- Crosspiece at the rear of a spraying drone's frame. It ties in the two rear legs and carries the battery socket.
- It lies across the top of a flat 3 mm frame plate. Datum: its middle, on the plate.
- M5 bolts, tightened to 2.9 N m, pass down through it at 76, 100 and 145 mm to each side. The first two hold the legs, the last a lengthwise beam under the plate.
- Two rubber mounts, 15 mm across, stand on top at 24 mm to each side, held by M4 screws from below.
- A cable bundle drops through the middle and needs a 24 mm hole.
- The battery opening begins 37 mm ahead of the bolt line.
- A hard landing bends it by 18 N m at the middle and 27 N m at the inner leg bolts.
- Wet with spray, hosed daily. 8,000 a year.

The bending calls for depth, and the cable hole for width. I take a phenolic laminate box section, 40 wide, 20 high and 2 mm in the wall, sawn to 312 mm and drilled in a jig. Laminate doesn't corrode in spray, and a stock section needs no mould.

The 24 mm hole leaves 8 mm of section on each side; a 20 mm wide box would be cut in two. That is also the weakest place: 18,000 N mm / 600 mm³ = 30 MPa.

An M5 bolt at 2.9 N m pulls about 2.9 kN and would crush a hollow box. So each bolt hole is 5.5 mm in the top wall but 10.1 mm in the bottom one, which lets a 10 mm spacer sleeve in to stand between the top wall and the plate. The M4 holes are made the same way, with 4.5 mm above. The ends run 11 mm past the outer bolts.

The part in CadQuery (millimetres):

```python
"""Tail beam. It is drawn upside down along x, with the origin in the middle of its section: the plate lies at z = 10."""

import cadquery as cq

SIDES = (1, -1)  # right, left
CLEAR = {2.5: 2.9, 3: 3.4, 4: 4.5, 5: 5.5, 6: 6.6}  # clearance holes, ISO 273 medium

BEAM, BEAM_WALL, BEAM_R, BEAM_Y, FRAME_Y = 20, 2, 3, 145, 156
TAIL_X = 265
TAIL_W = 40
REAR_LEG_BOLTS = [(TAIL_X, 76), (TAIL_X, 100)]
SOCKET_SCREW_Y = 24
FEED_HOLE = 24


def holes(points, d, z0, z1):
    """Cutters for holes of diameter d from z0 to z1."""
    return cq.Workplane("XY", origin=(0, 0, z0)).pushPoints(points).circle(d / 2).extrude(z1 - z0)


TAIL_BEAM_HOLES = {
    CLEAR[5]: [s * y for y in (BEAM_Y, *[y for _, y in REAR_LEG_BOLTS]) for s in SIDES],
    CLEAR[4]: [s * SOCKET_SCREW_Y for s in SIDES],
    FEED_HOLE: [0],
}
SLEEVE_HOLE = 10.1


def beam(width, start, end, drilled):
    """Each bolt has a sleeve, which goes in through the wall at +z, the one that lies on the plate."""
    section = cq.Workplane("YZ").workplane(offset=start)
    bore = (
        section.rect(width - 2 * BEAM_WALL, BEAM - 2 * BEAM_WALL)
        .extrude(end - start)
        .edges("|X")
        .fillet(BEAM_R - BEAM_WALL)
    )
    tube = section.rect(width, BEAM).extrude(end - start).edges("|X").fillet(BEAM_R).cut(bore)
    for d, stations in drilled.items():
        points = [(x, 0) for x in stations]
        tube = tube.cut(holes(points, d, -BEAM, BEAM))
        tube = tube.cut(holes(points, SLEEVE_HOLE, 0, BEAM))
    return tube


TAIL_BEAM = (TAIL_W, -FRAME_Y, FRAME_Y, TAIL_BEAM_HOLES)

result = beam(*TAIL_BEAM)
```
